Design the arm that an exoskeleton's right knee drive turns. The shank's bar slides and locks on it, and strain gauges on it measure 50 N m. Peak torque is 64 N m; the leg also bends it sideways.

Zero is the knee axis and the arm's leg-side face; "out" is away from the leg.

- Bearing race: 50 mm bore, face 9 out. The hub inside starts 11 out; six M4 screws on 41 mm.
- Fixed ring: 61 mm bore, from 6 out.
- Stop pin: 6 mm, 38 above the axis, end 1.5 out. Travel: 3 degrees past straight to 100 bent. Buffers 4.5 thick end in round 8 mm heads, centred 14 degrees beyond each end.
- Pulley: 12 mm pilot, two M3 on 19 mm.
- Bar: 21.9 x 8, from 7 out, reaching up to 55 below the axis; M5 locks 175 and 200 below.
- Cuff: M4 pairs 15 apart, 105, 130 and 155 below. Cable guide: M3, 83 below.

20 a year.

The neck is the sensor. At 30 x 5.5 mm its modulus is 825 mm³, so 50 N m gives at most 61 MPa and 0.8 mm/m of strain, and the 64 N m peak 78 MPa. Its 5.5 mm thickness leaves 1.5 mm under the bar for the gauges' wiring.

The arm is milled from 7075-T6. Sideways bending pulls on the neck's outer face, so the face sweeps up into the channel at R8 and meets the bearing's boss at R3, without a sharp notch.

The boss is 53 mm across, passes the fixed ring and bears on the race. Its 50 mm spigot ends 0.2 mm short of the hub, so the race is clamped.

The pin runs in a closed track, 6.4 mm wide, over a 1 mm floor. Round 8 mm pockets at its ends hold the buffers' heads.

Below, a 22 mm groove between two 4 mm rails guides the bar, and its flared mouth leads the bar in. A 7 mm slot lightens the channel's floor.

The model, in CadQuery:

```python
"""Right knee arm."""

from math import cos, hypot, radians, sin
import cadquery as cq

RANGES = {"hip": (-20, 100), "knee": (-3, 100), "ankle": (-20, 20)}  # between the stops; the controller brakes on a ramp, and comes to rest 2 degrees short of them
SIDES = {"right": -1, "left": 1}
FLEXES = {"hip": 1, "knee": -1, "ankle": 1}  # 1 if the lower link swings forward
CLEAR = {2.5: 2.9, 3: 3.4, 4: 4.5, 5: 5.5}
LEAD = 0.3  # lead-in chamfer
DISC_D, DISC_T = 69, 5.5
BEARING_Z = 9
BEARING_ID = 50
INNER_LAND = 53
NIP = 0.2  # the gap that each screwed joint keeps, so that it clamps a ring up to 0.12 under its width
SPIGOT_Z = 11
STOP_R = 38
TRACK_W, TRACK_Z, SECTOR_W = 6.4, 1, 12  # the stop pin runs in a closed track of the arm, under the fixed ring
BUFFER_ARC = 14
BUFFER_POCKET = 8
END_WALL_ARC = 3
ARM_BORE_D, ARM_BORE_Z, ARM_POCKET_D, ARM_SPIGOT_Z = 7.5, 6, 29, SPIGOT_Z - NIP


def polar(r, angle):
    return (r * cos(radians(angle)), r * sin(radians(angle)))


def bolt_circle(d, count, start=0):
    return [polar(d / 2, start + 360 * k / count) for k in range(count)]


def both(x, *ys):
    return [(s * x, y) for y in ys for s in (-1, 1)]


ARM_HOLES = bolt_circle(41, 6)
PULLEY_HOLES = bolt_circle(19, 2)
PULLEY_PILOT = 12
BAR_W = 22
BAR_Z = 7
CHANNEL_W, RAIL_Z, MOUTH = 30, 13, (1, 3)  # the groove's mouth flares by so much, over this length
CHANNEL_START, ARM_END, LOCK_SCREWS = 78, 210, (175, 200)
ARM_WINDOW = (92, 165, 7)
CUFF_X = 7.5
CUFF_ROWS = {"hip": (155, 170, 185), "knee": (105, 130, 155)}  # the upper cuff of each link is screwed to any of three rows
GUIDE_Y = 83
FOOT_BLOCK, FOOT_BLOCK_W, FOOT_RAIL_Z, FOOT_SCREW = (58, 84), 52, 11, (12, 70)
FOOT_WINDOW = (61, 81, 12)  # from, to and width: it lightens the block between its lock screws
RUN_OUT, RUN_OUT_R, ROOT_R = 3, 8, 3  # each step pulls on the neck's outer face: it sweeps up from so far before the channel, and meets the bearing's boss in a radius
STIRRUP_W = 44


def round_corners(body, radius, where):
    return body.edges("|Z").filter(lambda e: where(e.Center().x, e.Center().y)).fillet(radius)


def near(a, b):
    return abs(a - b) < 1e-3


def swing(joint, side):
    """1 if flexion turns the lower link anticlockwise about the outward axis."""
    return -SIDES[side] * FLEXES[joint]


def track_ends(joint, side, past=0):
    """The angles on the arm at which the pin stands at the ends of the range, or so far past them."""
    low, high = RANGES[joint]
    return [90 - swing(joint, side) * a for a in (low - past, high + past)]


def stop_arc(start, end, width, z=0):
    """A band along the pin's way over the arm."""
    start, end = sorted((start, end))
    middle = (start + end) / 2
    inner, outer = STOP_R - width / 2, STOP_R + width / 2

    def tip(angle, way):
        (x, y), (dx, dy) = polar(STOP_R, angle), polar(width / 2, angle + way * 90)
        return (x + dx, y + dy)

    return (
        cq.Workplane("XY", origin=(0, 0, z))
        .moveTo(*polar(outer, start))
        .threePointArc(polar(outer, middle), polar(outer, end))
        .threePointArc(tip(end, 1), polar(inner, end))
        .threePointArc(polar(inner, middle), polar(inner, start))
        .threePointArc(tip(start, -1), polar(outer, start))
        .close()
        .extrude(DISC_T)
    )


def stop_track(joint, side):
    """It ends in two round pockets, which key the buffers."""
    ends = track_ends(joint, side, BUFFER_ARC)
    pockets = (
        cq.Workplane("XY", origin=(0, 0, TRACK_Z))
        .pushPoints([polar(STOP_R, a) for a in ends])
        .circle(BUFFER_POCKET / 2)
        .extrude(DISC_T)
    )
    return stop_arc(*ends, TRACK_W, TRACK_Z).union(pockets)


def groove_flanks(joint):
    """The two sides of an arm's groove, from its flared mouth upward."""
    (start, end), groove = (FOOT_BLOCK, STIRRUP_W) if joint == "ankle" else ((CHANNEL_START, ARM_END), BAR_W)
    return [[(s * (groove / 2 + 2 * MOUTH[0]), -end - MOUTH[1]), (s * groove / 2, MOUTH[1] - end), (s * groove / 2, MOUTH[1] - start)] for s in (-1, 1)]


def arm_locks(joint):
    return both(FOOT_SCREW[0], -FOOT_SCREW[1]) if joint == "ankle" else [(0, -y) for y in LOCK_SCREWS]


joint = "knee"
side = "right"

foot = joint == "ankle"
start, end = FOOT_BLOCK if foot else (CHANNEL_START, ARM_END)
width, rail, window = (FOOT_BLOCK_W, FOOT_RAIL_Z, FOOT_WINDOW) if foot else (CHANNEL_W, RAIL_Z, ARM_WINDOW)
sector = stop_arc(*track_ends(joint, side, BUFFER_ARC + END_WALL_ARC), SECTOR_W)
track, flanks = stop_track(joint, side), groove_flanks(joint)

arm = cq.Workplane("XY").circle(DISC_D / 2).extrude(DISC_T).union(sector)
arm = round_corners(arm, 2.7, lambda x, y: near(hypot(x, y), DISC_D / 2) and not near(y, 0))

# the neck runs into its channel without a shoulder
neck = (
    cq.Workplane("XY", origin=(0, -end, 0))
    .box(width, end, DISC_T, centered=(True, False, False))
    .edges("|Z").edges("<Y").fillet(1.5)
)
arm = arm.union(neck)
arm = round_corners(arm, 8, lambda x, y: near(abs(x), width / 2) and near(hypot(x, y), DISC_D / 2))
arm = arm.cut(track)

channel = (
    cq.Workplane("XY", origin=(0, -end, DISC_T))
    .box(width, end - start + RUN_OUT, rail - DISC_T, centered=(True, False, False))
    .edges("|Z").edges("<Y").fillet(1.5)
)
run_out = (
    cq.Workplane("YZ", origin=(-width / 2, RUN_OUT - start, DISC_T + RUN_OUT_R))
    .circle(RUN_OUT_R)
    .extrude(width)
)
groove = (
    cq.Workplane("XY", origin=(0, 0, BAR_Z))
    .polyline(flanks[1] + flanks[0][::-1])
    .close()
    .extrude(rail)
)
arm = arm.union(channel).cut(run_out).cut(groove)

boss = (
    cq.Workplane("XZ")
    .polyline([(ARM_POCKET_D / 2, DISC_T), (INNER_LAND / 2, DISC_T), (INNER_LAND / 2, BEARING_Z), (BEARING_ID / 2, BEARING_Z), (BEARING_ID / 2, ARM_SPIGOT_Z - LEAD),
               (BEARING_ID / 2 - LEAD, ARM_SPIGOT_Z), (ARM_POCKET_D / 2, ARM_SPIGOT_Z)])
    .close()
    .revolve(360, (0, 0), (0, 1))
)
arm = (
    arm.union(boss)
    .edges("%CIRCLE")
    .filter(lambda e: near(e.radius(), INNER_LAND / 2) and near(e.Center().z, DISC_T))
    .fillet(ROOT_R)
)

underside = cq.Workplane(cq.Plane((0, 0, 0), (1, 0, 0), (0, 0, -1)))
top = cq.Workplane("XY", origin=(0, 0, rail))
arm = (
    arm.copyWorkplane(underside)
    .pushPoints(ARM_HOLES).cboreHole(CLEAR[4], ARM_BORE_D, ARM_BORE_Z)
    .copyWorkplane(top)
    .pushPoints([(0, 0)]).hole(PULLEY_PILOT)
    .pushPoints(PULLEY_HOLES).hole(3)
    .pushPoints(arm_locks(joint)).hole(5)
)
if not foot:
    arm = (
        arm.pushPoints(both(CUFF_X, *(-y for y in CUFF_ROWS[joint]))).hole(4)
        .pushPoints([(0, -GUIDE_Y)]).hole(3)
    )
slot = (
    cq.Workplane("XY", origin=(0, -sum(window[:2]) / 2, 0))
    .slot2D(window[1] - window[0], window[2], 90)
    .extrude(BAR_Z)
)
arm = arm.cut(slot)

result = arm
```
